On each cheek of a toy dinosaur the jaw's hinge pin ends in an open hole. A black cover should finish it and look like a slotted pivot screw.

Datum: the floor of the hole.

- Hole 5.26 mm across and 2.3 mm deep, its mouth chamfered 0.3 mm.
- The pin's end stands 1.2 mm out of the floor, in the middle. It is up to 1.64 mm across and must not be touched.
- The cover may stand at most 0.5 mm out of the hole, so that fingernails find no grip.
- It must stay in under a 50 N pull, for good; nobody services the hinge.
- 240,000 a year, for ages 3 and up.

A cover that stays in for good can be bonded, so it needs no thread or snap. It is a small black ABS moulding, 5.2 mm across and 2.6 mm long, and stands 0.3 mm out of the hole.

Below the 1 mm head it is a skirt with a 2.4 mm bore. The bore clears the pin by 0.38 mm at the side and 0.4 mm at the end. The skirt's outside gives the bond its area: about 2 mm of depth round 5.2 mm is 33 mm², so 50 N means 1.5 MPa in shear.

The top edge is rounded to 0.3 mm. The slot, 2.2 by 1 mm, runs through the head into the hollow.

The part in FreeCAD (millimetres):

```python
"""Jaw cap."""

import FreeCAD as App
import Part
from FreeCAD import Vector

JAW_CAP = (5.2, 2.4)
CAP_L = 2.6
CAP_T = 1


def cap_slot(d):
    slot = Part.makeBox(0.42 * d, 0.2 * d, CAP_T, Vector(-0.21 * d, -0.1 * d, CAP_L - CAP_T))
    corners = [e for e in slot.Edges if e.BoundBox.ZLength > CAP_T / 2]
    return slot.makeFillet(0.15, corners)


def pivot_cap(d, bore):
    """A slotted head on a skirt that is bonded deep in its seat."""
    cap = Part.makeCylinder(d / 2, CAP_L)
    rim = [e for e in cap.Edges if e.CenterOfMass.z > CAP_L - 0.01]
    cap = cap.makeFillet(0.3, rim)
    cap = cap.cut(Part.makeCylinder(bore / 2, CAP_L - CAP_T))
    return cap.cut(cap_slot(d))


result = pivot_cap(*JAW_CAP)
Part.show(result)
```
